Loose bundles of fine wires run through a hollow aluminium shaft in a robot's base and twist in it by up to 170° each way, thousands of times a day. A liner must keep them off the metal and its edges. The shaft's bore is 25 mm in diameter and 72 mm long from one end face to the other, with free space beyond both ends. The liner goes in from the upper end on the bench, before any wires are there, and must then stay put without glue or screws. It should leave as much of the bore free as it can. It feels only the rubbing of the wires, dry and indoors, and 400 are needed a year.

Acetal slides well against wire insulation and is springy enough to hold itself. At 400 a year it is turned from rod, with no mould to pay for.

The wall is 1.15 mm, which leaves a 22.6 mm way for the wires. The body is Ø24.9, so it slides into the bore with 0.1 mm of play. A Ø31 flange, 1.2 mm thick, rests on the upper end face and covers its edge.

At the other end a small barb of Ø25.6 follows a tapered lead-in. Pressed through the bore it is squeezed by 0.6 mm, about 2.3 % of its diameter, and springs out once it has passed the 72 mm. The sleeve is then held between flange and barb. The tube reaches 2 mm past the shaft's lower end, so the wires don't meet that edge either.

The part in CadQuery (millimetres):

```python
"""J1 cable sleeve."""

import cadquery as cq

SHAFT_FLANGE_T = 2
J1_SHAFT = (27, 25, 70, 64)  # hollow shaft: outside, bore, length, flange
SLEEVE_WALL, SLEEVE_PLAY, BARB_HEIGHT, BARB_LENGTH = 1.2, 0.1, 0.3, 2
EDGE_BREAK = 0.3


def barb_line(bore, length):
    """(radius, z) up a sleeve's lead-in, over its barb and along its body."""
    crest, body = bore / 2 + BARB_HEIGHT, (bore - SLEEVE_PLAY) / 2
    return [(body - 0.2, -length - BARB_LENGTH), (crest, -length - 0.8), (crest, -length - 0.4), (body, -length), (body, 0)]


def cable_sleeve(bore, length):
    """z = 0 is the underside of its flange"""
    start = -length - BARB_LENGTH
    outside, inside = bore / 2 + 3, bore / 2 - SLEEVE_WALL
    flange = [
        (outside - EDGE_BREAK, 0),
        (outside, EDGE_BREAK),
        (outside, SLEEVE_WALL - EDGE_BREAK),
        (outside - EDGE_BREAK, SLEEVE_WALL),
    ]
    through = [
        (inside + EDGE_BREAK, SLEEVE_WALL),
        (inside, SLEEVE_WALL - EDGE_BREAK),
        (inside, start + EDGE_BREAK),
        (inside + EDGE_BREAK, start),
    ]
    return (
        cq.Workplane("XZ")
        .polyline(barb_line(bore, length) + flange + through)
        .close()
        .revolve(360, (0, 0, 0), (0, 1, 0))
    )


_, bore, length, _ = J1_SHAFT
result = cable_sleeve(bore, length + SHAFT_FLANGE_T)
```
